Please design the filler for the gap between a busbar housing's welded top cover and the brackets inside it. The cover has to drop past the brackets, so a gap of 1.5 mm nominal remains at each of six places. Welding scatter makes it anything from 0.5 to 3 mm. Two M6 bolts, 24 mm apart one above the other, then clamp cover, filler and bracket together, and the joint must carry earth current.

Take the line through the two bolts as datum. The bracket's flat face runs from 7 mm on the inner side of it to 8 mm on the outer side, where the bracket ends. The cover has a lip 25 mm out from the line, standing 7 mm inward. The filler is passed in behind that lip, moved up to the cover between lip and bracket, and slid sideways into the gap before the bolts go in. It stays indoors, inside a painted housing. We need 2,400 a year.

If the gap stayed empty, the bolts would bend cover and bracket until they met. A flat plate of the right thickness prevents that. The thickness is only known once the cover is seated, so one outline is cut from sheets of 0.5 to 3 mm and the fitter picks the one that fits. It is drawn at the nominal 1.5 mm.

Laser-cut 5052-H32 aluminium suits 2,400 a year in several thicknesses without a press tool. It is left bare, because paint would break the earth path.

The plate is 15 mm wide, as wide as the bracket's flat. It also has to pass between bracket and lip, where there is 25 − 8 = 17 mm. Its 45 mm length backs both 12 mm washers, which span 24 + 12 = 36 mm. The two 6.6 mm holes are closed, so the plate can't slip out once bolted. They are placed symmetrically, and it fits either way round at all six places.

The model, in OpenSCAD:

```openscad
// Riser shim. Bare aluminium, picked from sheets of 0.5 to 3 to fill the gap that the seated cover leaves.

$fn = 96;

RISER_GAP = 1.5;  // the top cover drops past the brackets with this much room at each of the six places, and is then shimmed
SHIM_L = 45;
SHIM_W = 15;
SHIM_R = 2;
RISER_BOLT_PITCH = 24;
M6_CLEAR = 6.6;

linear_extrude(height = RISER_GAP)
    difference() {
        offset(r = SHIM_R)
            square([SHIM_L - 2 * SHIM_R, SHIM_W - 2 * SHIM_R], center = true);
        for (x = [-1, 1] * RISER_BOLT_PITCH / 2)
            translate([x, 0])
                circle(d = M6_CLEAR);
    }
```
